- Shows a fitter by eye when a robot's tool flange stands at zero.
- Rides on a flat milled on the flange's rim, 18.3 mm wide and 21 mm long along the axis.
- Datum: the flat's rear edge, on its centreline. Two M3 threads lie 13 mm forward of it, 4.5 mm to either side.
- A fixed pointer ends 0.5 mm behind that edge, with a fine line on the same centreline.
- The flat lies 41.5 mm from the turning axis; reading to about half a degree is enough.
- A tool bolts on at the front edge and must not touch it.
- Coolant mist; 600 a year.

This is a small flat plate with a line on it, so it is laser-cut from 3 mm stainless 1.4301, line included, and left bright. Blackened mild steel would fall short twice: blackening holds off little rust in coolant mist, and it leaves a black line on a black plate. Black enamel, wiped into the line after cutting, makes it stand out from the bright steel.

The fitter has to see the pointer's line as well, and the pointer is of blackened mild steel with an empty line. Its designer is asked for the same: 3 mm 1.4301, left bright, with black enamel in its 0.2 mm line.

The plate is 18 × 18 mm. It fills the width of the flat, starts 1 mm from the rear edge and ends 2 mm short of the tool. Two 3.4 mm holes take the M3 screws, and their play lets the fitter shift the mark before tightening.

The line runs 7 mm in from the rear end, so it starts right beside the pointer's line and the eye has only a small gap to bridge. It is 0.2 mm wide and 0.3 mm deep. At 44.5 mm from the axis that width is 0.26°, finer than the half degree asked.

The model, in build123d:

```python
"""Zero mark. The origin lies on the flat, midway between the screws and 13 mm forward of the flat's rear edge; +y points to the tool, +z away from the turning axis."""

import math
from collections import namedtuple
from build123d import *

FRONT, LEFT, UP = Vector(1, 0, 0), Vector(0, 1, 0), Vector(0, 0, 1)
CUT = Mode.SUBTRACT
STOCK = 3  # machining allowance on castings
LEAD_IN = 0.5  # chamfer on pilots and seats
DRILL_POINT = math.tan(math.radians(20))  # of a 140 degree drill, over its radius
PITCH = {3: 0.5, 4: 0.7, 5: 0.8, 6: 1, 8: 1.25, 10: 1.5, 12: 1.75, 14: 2, 16: 2}
CLEAR = {3: 3.4, 4: 4.5, 5: 5.5, 6: 6.6, 8: 9, 10: 11, 12: 13.5, 14: 15.5, 16: 18}


def plane(at, out, x=None):
    """The plane through a point whose normal points out of the metal."""
    return Plane(at, x_dir=x or (LEFT if abs(Vector(out).X) > 0.1 else FRONT), z_dir=out)


def place(at, out=UP, x=None):
    return plane(at, out, x).location


def plan(x, y, z):
    return Vector(x, y, z)


def corners(u0, u1, v0, v1, r):
    """The four circles of a rounded rectangle."""
    return [(u1 - r, v0 + r, r), (u1 - r, v1 - r, r), (u0 + r, v1 - r, r), (u0 + r, v0 + r, r)]


def outline(circles, view=plan, height=0, inset=0):
    """The face inside a taut line round circles (u, v, r), anticlockwise; a negative r is a hollow."""
    rounds = [(u, v, r - inset) for u, v, r in circles]
    pairs = list(zip(rounds, rounds[1:] + rounds[:1]))
    normals = [math.atan2(b[1] - a[1], b[0] - a[0]) - math.acos((a[2] - b[2]) / math.dist(a[:2], b[:2])) for a, b in pairs]

    def on(c, angle):
        return view(c[0] + c[2] * math.cos(angle), c[1] + c[2] * math.sin(angle), height)

    edges = []
    for (a, b), before, after in zip(pairs, normals[-1:] + normals, normals):
        turn = (after - before) % math.tau - (math.tau if a[2] < 0 else 0)
        edges.append(Edge.make_three_point_arc(on(a, before), on(a, before + turn / 2), on(a, after)))
        edges.append(Edge.make_line(on(a, after), on(b, after)))
    return Face(Wire(edges))


def half_section(profile):
    """The face of points (r, z); a third number rounds that corner."""
    face = Face(Wire.make_polygon([(p[0], 0, p[1]) for p in profile]))
    for r, z, radius in (p for p in profile if len(p) == 3):
        face = face.fillet_2d(radius, [face.vertices().sort_by_distance((r, 0, z))[0]])
    return face


def block(x0, x1, y0, y1, z0, z1, mode=Mode.ADD):
    return add(Solid.make_box(x1 - x0, y1 - y0, z1 - z0, Plane((x0, y0, z0))), mode=mode)


Flat = namedtuple("Flat", "name at out width length stock", defaults=[STOCK])
Pocket = namedtuple("Pocket", "name at out width length r stock along", defaults=[STOCK, None])  # along: the way of its width, on a leaning floor
Bore = namedtuple("Bore", "name at out d depth cored fit lead_in", defaults=[0, False, True])
Groove = namedtuple("Groove", "name at out d width depth")
Slot = namedtuple("Slot", "name at out along width length depth")  # round-ended, with flanks that fit a pin; along: the way of its length
Tapped = namedtuple("Tapped", "name points out d depth pitch drilled", defaults=[None, None])
Seats = namedtuple("Seats", "name points out d stock")


def tap_drill(hole):
    """Pitch, drill and drilled depth of a tapped hole."""
    pitch = hole.pitch or PITCH[hole.d]
    return pitch, round(hole.d - pitch + 0.01, 1), hole.drilled or hole.depth + 3 * pitch


def cut_profile(cut):
    """Half the section of a round feature."""
    r = cut.d / 2
    if isinstance(cut, Seats):
        return [(0, 0), (r, 0), (r, cut.stock), (0, cut.stock)]
    if isinstance(cut, Groove):
        return [(r + s * cut.width / 2, z) for s, z in ((-1, 0), (1, 0), (1, -cut.depth), (-1, -cut.depth))]
    if isinstance(cut, Bore):
        return [(0, 0), (0, -cut.depth), (r, -cut.depth), *([(r, -LEAD_IN), (r + LEAD_IN, 0)] if cut.fit and cut.lead_in else [(r, 0)])]
    depth, steps = cut.depth, []
    if isinstance(cut, Tapped):
        _, drill, depth = tap_drill(cut)
        steps, r = [(r, -cut.depth), (drill / 2, -cut.depth)], drill / 2
    return [(0, 0), (cut.d / 2, 0), *steps, (r, -depth), (0, -depth - r * DRILL_POINT)]


def machine(cuts):
    """Takes the machined features off the part being built: faces first, then bores, then holes."""
    faces, bores, holes = [], [], []
    for cut in cuts:
        if isinstance(cut, Flat):
            faces.append(Solid.extrude(Face.make_rect(cut.width, cut.length, plane(cut.at, cut.out)), cut.out * (cut.stock + 1)))
        elif isinstance(cut, Pocket):
            floor = outline(corners(-cut.width / 2, cut.width / 2, -cut.length / 2, cut.length / 2, cut.r))
            faces.append(Solid.extrude(plane(cut.at, cut.out, cut.along) * floor, cut.out * (cut.stock + 1)))
        elif isinstance(cut, Slot):
            mouth = outline([(s * (cut.length - cut.width) / 2, 0, cut.width / 2) for s in (1, -1)])
            holes.append(Solid.extrude(plane(cut.at, cut.out, cut.along) * mouth, -cut.out * cut.depth))
        elif isinstance(cut, (Bore, Groove)):
            bores.append(place(cut.at, cut.out) * Solid.revolve(half_section(cut_profile(cut)), 360, Axis.Z))
        else:
            hole = Solid.revolve(half_section(cut_profile(cut)), 360, Axis.Z)
            holes += [place(p, cut.out) * hole for p in cut.points]
    for batch in filter(None, (faces, bores, holes)):
        add(batch, mode=CUT, clean=False)


MARK_SPAN = 9
MARK_T = 3  # stainless 1.4301, left bright


def plate(width, length, thick, r, holes=(), hole_d=0, cuts=(), centre=(0, 0)):
    with BuildPart() as sheet:
        with BuildSketch():
            with Locations(centre):
                RectangleRounded(width, length, r)
            if holes:
                with Locations(*holes):
                    Circle(hole_d / 2, mode=CUT)
        extrude(amount=thick)
        machine(cuts)
    return sheet.part


MARK_HOLES = [(s * MARK_SPAN / 2, 0) for s in (1, -1)]
MARK_TICK = ((0, -12), (0, -5))  # filled with black enamel after cutting
length = 18
middle = -3
tick = MARK_TICK

with BuildPart() as mark:
    add(plate(18, length, MARK_T, 1, MARK_HOLES, CLEAR[3], centre=(0, middle)))
    block(-0.1, 0.1, tick[0][1], tick[1][1], MARK_T - 0.3, MARK_T, CUT)

result = mark.part
```
